Loose wires inside a focus mount's column could reach moving parts, so two clips hold them to the side walls, one each side, both the same. Datum: the fixing hole's axis at the wall's inner face.

An M3 countersunk screw comes through the wall from outside and reaches 6.5 mm past the inner face. One clip holds a single 3 mm motor lead. The other holds a 1.5 mm switch lead that runs up, turns over in a loop and comes down again; the loop gives slack for moving the switch, and its two legs should be about 11 mm apart.

A drive housing stands 9 mm from the wall, and the column's cover 12.5 mm behind the axis. The clip mustn't cut the insulation. It is closed from outside once the leads lie in place. 240 a year.

A soft, smooth plastic is kind to insulation and takes a thread, so the clip is acetal. At 240 a year a mould would not pay, and the shape is simple to mill: grooves and thread from the wall side, then facing to thickness.

The block is 18 x 10 mm and 8 mm thick. That leaves 1 mm to the drive housing and gives the screw 6.5 mm of thread without its tip coming through.

Two grooves, 3.4 mm square, close against the wall. They take the 3 mm motor lead with a little play and hold the thinner switch lead loosely, so its slack can move. They are 11 mm apart, one either side of the screw, which sets the two legs of the loop. The same clip serves both walls; on the motor's side one groove stays empty.

The model, in CadQuery:

```python
"""Cable clip. Two grooves that close against the column's wall."""

import cadquery as cq

CLIP_T, CLIP_W, CLIP_H, CLIP_GROOVE, CLIP_GROOVES = 8, 18, 10, 3.4, 11

clip = cq.Workplane("XY").box(CLIP_T, CLIP_W, CLIP_H, centered=(False, True, True)).translate((-CLIP_T, 0, 0))
grooves = (
    cq.Workplane("XY")
    .pushPoints([(-CLIP_GROOVE / 2, -CLIP_GROOVES / 2), (-CLIP_GROOVE / 2, CLIP_GROOVES / 2)])
    .rect(CLIP_GROOVE, CLIP_GROOVE)
    .extrude(CLIP_H / 2, both=True)
)
hole = cq.Workplane("YZ").circle(3 / 2).extrude(-CLIP_T)

result = clip.cut(grooves).cut(hole)
```
